A small automatic guided cart needs a base joining its wheels to its load frame. From the cart's centre, x along travel and heights from the floor: four castors meet its underside at 95 mm, centred at (±225, ±130), with M6 holes on a 48 mm square; four 20 mm square posts stand on it at (±225, ±155). Two 125 × 30 mm driven wheels turn at (0, ±160), 62.5 high, with 80 mm gearboxes reaching in to y = ±44; their arms hinge at (130, ±160) and their springs pass through at (−86, ±160).

The posts bring 735 N; each hinge takes 102 N sideways and must stay square to travel. The body, 622.6 × 397.6 mm inside, drops over the base and screws down at (±292, ±135) and (±292, ±165). Bumpers mount on both ends, 42 high. A 7.2 kg battery and light equipment stand on top. Two guide sensors, screwed on at (±255, ±55), and a card reader, at (±27, 0), hang beneath. Keep 20 mm off the floor; indoors, 150 a year.

One flat deck can carry everything, but it needs depth to stay stiff once the wheels have cut into it. I fold it from 2.5 mm S235 as an upturned pan, 621 × 396 mm, with walls 72.5 mm deep that end 25 mm above the floor. This leaves 0.8 mm to the body all round.

The wheel openings are 126 mm long and run through the fold, but take only the top 6 mm of the side wall, so 66.5 mm of wall carries on past each wheel. The gearbox openings leave a 76 mm strip of deck between them. Their inner corners are rounded.

Laser cutting puts every hole in one blank without tools. Each hinge gets two 4 mm holes, 28 mm apart, reamed for locating pins, because bolts in 6.6 mm holes would let it turn. The body's M5 screws also get 6.6 mm, to absorb the error between two weldments. Edges a hand meets are broken 0.25 mm, and the pan is powder coated with threads and reamed holes masked.

The part in FreeCAD (millimetres):

```python
"""Chassis pan. Z = 0 is the top of its deck, 97.5 above the floor."""

import math
import FreeCAD as App
import Part
from FreeCAD import Vector

BODY_L = 625
SKIN = 1.2
SEAM = 0.3
EDGE_BREAK = 0.25  # on the cut edges of the large sheets that a hand meets, brushed on before folding
FOOT_Y = 150
FOOT_HOLE = 19
FOOT_PITCH = 30
BUMPER_Z = 42
BUMPER_SCREWS, BUMPER_LEAD, LEAD_HOLE = (-160, 0, 160), -88, 8.5
CLEARANCE, PAN_T, PAN_L, PAN_W = 25, 2.5, 621, 396
CASTOR_Y = 130
CASTOR_H = 95
UNDER_Z = CASTOR_H
DECK_Z = UNDER_Z + PAN_T  # the shell laps over the pan's bends
POST_X = 225
POST_Y = 155
CASTOR_PITCH = 48
WELD_NUT_HOLE = 8
CASTOR_BOLTS = [(i * CASTOR_PITCH / 2, j * CASTOR_PITCH / 2) for i in (-1, 1) for j in (-1, 1)]
GROMMET_HOLE = 16
CLEAR = {3: 3.4, 4: 4.5, 5: 5.5, 6: 6.6, 8: 9}  # clearance holes
CLINCH = {4: (5.4, 7.9, 2), 5: (6.4, 8.7, 2), 6: (8.7, 11, 4)}  # clinch nuts: hole, body, height
TRACK = 320
ARM_L = 130  # long and low: a tyre's pull changes its load by only 40 / 130 of that pull
BLOCK_BOLTS = [(x, y) for x in (-14, 14) for y in (-10, 10)]
BLOCK_DOWELS = (-14, 14)
DOWEL_D = 4
SPRING_X = 86
BRACKET_BOLTS = [(54, y) for y in (-10, 10)]
WHEEL_WELL, GEARBOX_WELL, SPRING_WELL = (126, 128), (112, 38), 34  # openings in the deck: length and inner edge, diameter
HOOD_SCREWS = [(way * (WHEEL_WELL[0] / 2 + 12), 108) for way in (-1, 1)]
BATTERY_X, BATTERY_SIZE = 138, (131, 220, 165)
CRADLE_T = 1.5
CRADLE_NEAR = -142
CRADLE_FAR = BATTERY_SIZE[1] / 2 + 2 * CRADLE_T
CRADLE_SCREWS = [(x, y) for x in (-18, 18) for y in (CRADLE_NEAR + 15, CRADLE_FAR - 15)]
GUIDE_X = 272
GUIDE_BOLT = 17
GUIDE_BOLT_Y = 55
MAGNETIC_SIZE = (165, 25, 30)
LEAD_X = GUIDE_X + MAGNETIC_SIZE[2] / 2
DECK_GROMMETS = [(0, 0), *[(way * LEAD_X, y) for way in (-1, 1) for y in (0, way * BUMPER_LEAD)]]
READER_SCREWS = (-27, 27)
PANEL_Y = 15
PANEL_FEET = [(x, PANEL_Y - 12) for x in (-227, 48)]

# A place on the deck is (x, y, way); a way of -1 is turned by 180 degrees
HALVES = (1, -1)
DRIVES = [(0, h * TRACK / 2) for h in HALVES]
ARMS = [(x, y, -1) for x, y in DRIVES]  # a right and a left module of the same pieces: both arms hinge toward +X, so they load their tyres alike
PIVOTS = [(x - way * ARM_L, y, way) for x, y, way in ARMS]
RODS = [(x + way * SPRING_X, y, way) for x, y, way in ARMS]
HOODS = [(0, 0, h) for h in HALVES]
FEET = [(h * (-BODY_L / 2 + SKIN), h * y, h) for h in HALVES for y in (-FOOT_Y, FOOT_Y)]
CASTORS = [(x, y, 1) for x in (-POST_X, POST_X) for y in (-CASTOR_Y, CASTOR_Y)]
POSTS = [(x, y) for x in (-POST_X, POST_X) for y in (-POST_Y, POST_Y)]
CRADLE = (BATTERY_X, 0, 1)


def block(x, y, z):
    """A box; each size is (from, to), or a width about the middle."""
    spans = [sorted(s) if isinstance(s, tuple) else (-s / 2, s / 2) for s in (x, y, z)]
    return Part.makeBox(*(b - a for a, b in spans), Vector(*(a for a, b in spans)))


def holes(d, places):
    """Cutters that pass through the deck."""
    return [Part.makeCylinder(d / 2, PAN_T + 2, Vector(x, y, -PAN_T - 1)) for x, y in places]


def channel(width, height, t, length):
    """A U along X that opens downward, with the top of its web at Z = 0, bent to an inner radius of its thickness."""
    half = width / 2
    bend = half - 2 * t  # Y of the bends' centres
    s = math.sqrt(0.5)

    def line(a, b):
        return Part.LineSegment(Vector(-length / 2, *a), Vector(-length / 2, *b)).toShape()

    def arc(a, way, r, b):
        middle = (way * (bend + r * s), -2 * t + r * s)
        return Part.Arc(*(Vector(-length / 2, *p) for p in (a, middle, b))).toShape()

    section = Part.Wire([
        line((-half, height), (-half, -2 * t)),
        arc((-half, -2 * t), -1, 2 * t, (-bend, 0)),
        line((-bend, 0), (bend, 0)),
        arc((bend, 0), 1, 2 * t, (half, -2 * t)),
        line((half, -2 * t), (half, height)),
        line((half, height), (half - t, height)),
        line((half - t, height), (half - t, -2 * t)),
        arc((half - t, -2 * t), 1, t, (bend, -t)),
        line((bend, -t), (-bend, -t)),
        arc((-bend, -t), -1, t, (-half + t, -2 * t)),
        line((-half + t, -2 * t), (-half + t, height)),
        line((-half + t, height), (-half, height)),
    ])
    return Part.Face(section).extrude(Vector(length, 0, 0))


def pan(length, width, height, t):
    """A sheet with four walls folded down, whose long walls lap the short ones."""
    wall = (height, -2 * t)
    long_bends = channel(width, height, t, length - 4 * t)
    short_bends = channel(length, height, t, width - 4 * t).rotated(Vector(0, 0, 0), Vector(0, 0, 1), 90)
    walls = []
    for way in (-1, 1):
        walls.append(block(length, (way * (width / 2 - t), way * width / 2), wall))
        walls.append(block((way * (length / 2 - t), way * length / 2), width - 2 * (t + SEAM), wall))
    return long_bends.multiFuse([short_bends] + walls).removeSplitter()


def upright_edges(part):
    return [e for e in part.Edges
            if e.BoundBox.XLength < 0.001 and e.BoundBox.YLength < 0.001 and e.BoundBox.ZLength > 0.1]


def pan_edges(part):
    """The rims of a pan's walls and their upright ends."""
    rims = [e for e in part.Edges if e.BoundBox.ZMax < CLEARANCE - DECK_Z + 0.01]
    return rims + [e for e in upright_edges(part) if abs(e.CenterOfMass.x) > PAN_L / 2 - 0.01]


def deck_places(places, points):
    """Where the points of each place lie on the deck."""
    return [(x + way * u, y + way * v) for x, y, way in places for u, v in points]


PIVOT_BOLTS = deck_places(PIVOTS, BLOCK_BOLTS)
PIVOT_DOWELS = deck_places(PIVOTS, [(x, 0) for x in BLOCK_DOWELS])
SPRING_BOLTS = deck_places(RODS, BRACKET_BOLTS)
HOOD_BOLTS = deck_places(HOODS, HOOD_SCREWS)
SHELL_BOLTS = deck_places(FEET, [(FOOT_HOLE, y) for y in (-FOOT_PITCH / 2, FOOT_PITCH / 2)])
GUIDE_BOLTS = [(way * (GUIDE_X - GUIDE_BOLT), y) for way in (-1, 1) for y in (-GUIDE_BOLT_Y, GUIDE_BOLT_Y)]
BATTERY_BOLTS = deck_places([CRADLE], CRADLE_SCREWS)


def make_chassis_pan():
    part = pan(PAN_L, PAN_W, CLEARANCE - DECK_Z, PAN_T)

    wells = []
    for h in HALVES:  # the wheel wells run right through the bend
        wells.append(block(WHEEL_WELL[0], (h * WHEEL_WELL[1], h * PAN_W), (-2 * PAN_T - 1, 1)))
        wells.append(block(GEARBOX_WELL[0], (h * GEARBOX_WELL[1], h * (WHEEL_WELL[1] + 1)), (-PAN_T - 1, 1)))
    part = part.cut(wells).removeSplitter()
    corners = [e for e in upright_edges(part)
               if abs(e.CenterOfMass.y) < TRACK / 2 and abs(e.CenterOfMass.x) < POST_X]
    part = part.makeFillet(PAN_T, corners)

    cutters = holes(SPRING_WELL, deck_places(RODS, [(0, 0)]))
    cutters += holes(WELD_NUT_HOLE, deck_places(CASTORS, CASTOR_BOLTS))
    cutters += holes(CLEAR[6], PIVOT_BOLTS)
    cutters += holes(DOWEL_D, PIVOT_DOWELS)
    cutters += holes(CLINCH[6][0], SPRING_BOLTS)
    cutters += holes(CLINCH[5][0], GUIDE_BOLTS + BATTERY_BOLTS + PANEL_FEET + HOOD_BOLTS)
    cutters += holes(CLEAR[6], SHELL_BOLTS)  # M5, with room between two weldments
    cutters += holes(CLEAR[5], POSTS)  # these vent the posts
    cutters += holes(CLEAR[4], [(x, 0) for x in READER_SCREWS])
    cutters += holes(GROMMET_HOLE, DECK_GROMMETS)
    for h in HALVES:  # the bumpers' holes in the short walls
        for d, places in ((CLINCH[5][0], BUMPER_SCREWS), (LEAD_HOLE, (BUMPER_LEAD,))):
            for y in places:
                start = Vector(-h * (PAN_L / 2 + 1), -h * y, BUMPER_Z - DECK_Z)
                cutters.append(Part.makeCylinder(d / 2, PAN_T + 2, start, Vector(h, 0, 0)))
    part = part.cut(cutters)

    return part.makeChamfer(EDGE_BREAK, pan_edges(part))


result = make_chassis_pan()
Part.show(result)
```
